Two air bellows in a finger-training glove need a rigid joint between them, which also passes air to the second one and gives a wire clip something to hold.

The clip has two hoops of 1.1 mm wire, 8.9 mm inside, with their planes 11 mm apart. They snap on from the side and must not slide along. Measured outward from each hoop's plane, a bellows cuff of soft polyethylene begins at 2 mm and ends at 4.6 mm. It is 17.1 mm inside and 18 mm outside, and the joint to it must be permanent and airtight.

Pressure runs from +100 to -70 kPa, and each bellows pushes with 16 N or pulls with 11 N. The supply upstream has a 2.4 mm bore, which this piece should not throttle further. Quantity: 150,000 a year.

HDPE suits this joint because it heat-welds to the polyethylene cuffs and is stiff enough for the clip. At 150,000 a year it is injection-moulded.

Each end is a spigot 17.3 mm across, so the 17.1 mm cuff is stretched on and held tight for welding. An 18 mm rim stops the cuff at 2 mm from the hoop.

The hoops sit on 9 mm necks, 0.1 mm larger than the wire's inside, so they grip. A shoulder rises to 11.4 mm just 0.7 mm beyond each hoop's plane. That leaves 0.15 mm of play beside the wire, and the shoulder takes the 16 N push. Between the seats the pipe is waisted to 8.2 mm.

The bore is 5.4 mm, narrowing to 5.1 mm at mid-length so that a core pin can draw from each end. It is more than twice the supply's bore. Inside the spigots it opens to 14.8 mm, which leaves a 1.25 mm wall. Overall the pipe is 20.2 mm long.

The model, in CadQuery:

```python
"""Short link pipe."""

import cadquery as cq

CREST_D = 18
CUFF_FROM, CUFF_TO = 2, 4.6  # the first and last crest are plain cuffs, so far from the clip's hoop
SHORT_NECK = 11
NECK_D = 9
WAIST_D = 8.2
SEAT_L = 1.5
SHOULDER, SHOULDER_D, RIM_T, SPIGOT_D = 0.7, 11.4, 0.5, 17.3  # each cuff is stretched over a spigot and heat-welded to it all round
SPIGOT_BORE, PIPE_BORE = 14.8, 5.4


def turned(profile):
    """A solid of revolution about x from (x, diameter) points."""
    return (
        cq.Workplane("XY")
        .polyline([(x, d / 2) for x, d in profile])
        .close()
        .revolve(360, (0, 0, 0), (1, 0, 0))
    )


def spigot_bore(x, way):
    return [(x + way * s, d) for s, d in ((CUFF_TO, SPIGOT_BORE), (CUFF_FROM + 1, SPIGOT_BORE - 0.3), (CUFF_FROM - 0.2, PIPE_BORE))]


def spigot(x, way):
    """From a hoop's seat at x over the shoulder that bears on it and the dome, into a bellows cuff, and back along the bore."""
    outside = ((SHOULDER, NECK_D), (SHOULDER + 0.05, SHOULDER_D), (CUFF_FROM - RIM_T, CREST_D - 0.8), (CUFF_FROM, CREST_D), (CUFF_FROM, SPIGOT_D), (CUFF_TO - 0.3, SPIGOT_D), (CUFF_TO, SPIGOT_D - 1))
    return [(x + way * s, d) for s, d in outside] + spigot_bore(x, way)


def waist(a, b):
    """Between the seats of the hoops at a and b."""
    return [(a + SEAT_L, NECK_D), (a + SEAT_L + 1, WAIST_D), (b - SEAT_L - 1, WAIST_D), (b - SEAT_L, NECK_D)]


neck = SHORT_NECK

result = turned([*spigot(-neck, -1)[::-1], *waist(-neck, 0), *spigot(0, 1), (-neck / 2, PIPE_BORE - 0.3)])
```
